Each side of the robot's bumper has a plywood board, and your part is the padding on its outer face. Four a year.

The straight run to be padded is 784 mm long and 147 mm high. The corners between the runs get pieces of their own. A nylon cover, 1 mm thick, is stretched over everything from the top and closed underneath. The board's outer face is 392 mm from the robot's middle, and the whole bumper may measure 960 mm across. On the intake's side, pipes 114 mm thick are dragged in over the top edge.

The robot weighs 60 kg. Plan for running square into a wall at 2 m/s, many times a season.

At 2 m/s the robot brings 60 x 2² / 2 = 120 J. If the foam gives 30 mm, the mean force is 4 kN. Over the whole face of 784 x 147 mm that is 35 kPa, a pressure for a firm foam. I make it 42 mm thick, so that some is left when it is pressed by 30. With the cover, the bumper is then 870 mm across, well inside the limit. The foam's grade has to be proved by driving into a wall.

The section is the same from end to end, so the piece is sawn to length from a foam profile and glued to its board. It is as high as the board, so none of the board's outer face is left bare.

The upper outer edge is rounded at 27 mm. Pipes climb over it instead of catching, and the cloth lies smoothly. The lower outer edge has only 3 mm, and the edges on the board stay square.

CAD program (build123d, mm):

```python
"""Bumper foam."""

from functools import cache
from math import radians, sin, tan
from build123d import *

BUMPER_IN, BUMPER_OUT, BUMPER_FOOT, BUMPER_TOP, CLOTH, BOARD = 366, 435, 12, 160, 1, 25
BUMPER_EDGE = 27
BOARD_OUT = BUMPER_IN + CLOTH + BOARD
BOARD_H = BUMPER_TOP - CLOTH - BUMPER_FOOT
FOAM_W = BUMPER_OUT - CLOTH - BOARD_OUT


def outline(corners):
    """A face through corners (x, y, radius)."""
    ends = []
    for before, (x, y, radius), after in zip(corners[-1:] + corners, corners, corners[1:] + corners[:1]):
        at = Vector(x, y)
        a, b = (Vector(*before[:2]) - at).normalized(), (Vector(*after[:2]) - at).normalized()
        half = radians(a.get_angle(b)) / 2
        back = radius / tan(half)
        ends.append((at + a * back, at + (a + b).normalized() * (radius / sin(half) - radius), at + b * back))
    edges = []
    for (start, middle, end), following in zip(ends, ends[1:] + ends[:1]):
        if (end - start).length > 1e-6:
            edges.append(Edge.make_three_point_arc(start, middle, end))
        if (following[0] - end).length > 1e-6:
            edges.append(Edge.make_line(end, following[0]))
    return upward(Face(Wire(edges)))


def upward(face):
    return face if face.normal_at().Z > 0 else -face


@cache
def make_bumper_foam():
    """Along x, with z up and the origin in the middle of the block, not of the robot; it lies on its board with the face toward +y."""
    with BuildPart() as foam:
        with BuildSketch(Plane.YZ):
            add(outline([(y * FOAM_W / 2, z * BOARD_H / 2, radius) for y, z, radius in ((-1, -1, 3), (1, -1, 0), (1, 1, 0), (-1, 1, BUMPER_EDGE))]))
        extrude(amount=BOARD_OUT, both=True)
    return foam.part


result = make_bumper_foam()
```
